A robot vacuum's sweeping roller, a soft finned sleeve 167 mm long with a hexagon bore 5.8 mm across flats, needs a core that turns it at 1,200 rpm with up to 0.1 N m. Taking the mouth of the drive gear's socket as zero, that socket is a hexagon 6.15 mm across flats, tapering slightly inward, and its first 0.4 mm is flared to lead the core in; the sleeve lies from 2.3 to 169.3 mm, and a plain plastic bearing with a 4.2 mm bore runs from 169.4 to a blind end at 176.8 mm. Owners pull the roller out to clear hair, and it can slide only 4.4 mm along its axis before it drops free; allow 5 N of floor pressure and damp dust.

Both the gear and the sleeve want a hexagon, so I start from 6 mm hexagon bar and leave its flats as they are. It plugs 4 mm into the socket, 3.6 mm of it past the flare, within the 4.4 mm that the roller can slide. The sleeve's bore is 0.2 mm smaller, so it grips along its whole length without glue.

The far end is turned to a 4 mm journal, 7 mm long. That leaves 0.2 mm of play in the bearing and 0.5 mm before its blind end; a 0.5 mm chamfer leads it in. The shoulder ends level with the sleeve.

Aluminium 6061-T6 resists damp and is stiff enough: 5 N at the middle of a 177 mm span bends it by 0.1 mm. The peak torque causes about 2.5 MPa. A plastic core of this thickness would bow some twenty times as far or more. Sawing, one turned end and deburring the sawn one are all the work it needs. The burr must go, because the socket leaves less than 0.1 mm a side and owners handle that end.

CAD program (CadQuery, mm):

```python
"""Roller shaft, along z. The mouth of the gear's socket, the brief's zero, is at z = 15.2 (HUB_HIGH); the journal points to +z."""

import math
import cadquery as cq

CASE_H = 14
CASE_WALL = 2
END_PLAY = 0.2
BUSH_L = 3
HEX = 6
ROLLER_X = (-85, 82)
HOOD_X = 88.5

HUB_HIGH = CASE_H - CASE_WALL + BUSH_L + END_PLAY
ROLLER_L, ROLLER_PLUG = ROLLER_X[1] - ROLLER_X[0], 4  # the sleeve's length, and the shaft's depth in the gear's socket
ROLLER_START, SHAFT_START = CASE_H + HOOD_X + ROLLER_X[0], HUB_HIGH - ROLLER_PLUG
SHAFT_SHOULDER, SHAFT_END, SHAFT_TIP_D = ROLLER_START + ROLLER_L, ROLLER_START + ROLLER_L + 7, 4


def make_roller_shaft():
    return (
        cq.Workplane("XY", origin=(0, 0, SHAFT_START))
        .polygon(6, 2 * HEX / math.sqrt(3))
        .extrude(SHAFT_SHOULDER - SHAFT_START)
        .faces(">Z")
        .workplane()
        .circle(SHAFT_TIP_D / 2)
        .extrude(SHAFT_END - SHAFT_SHOULDER)
        .faces(">Z")
        .edges()
        .chamfer(0.5)
    )


result = make_roller_shaft()
```
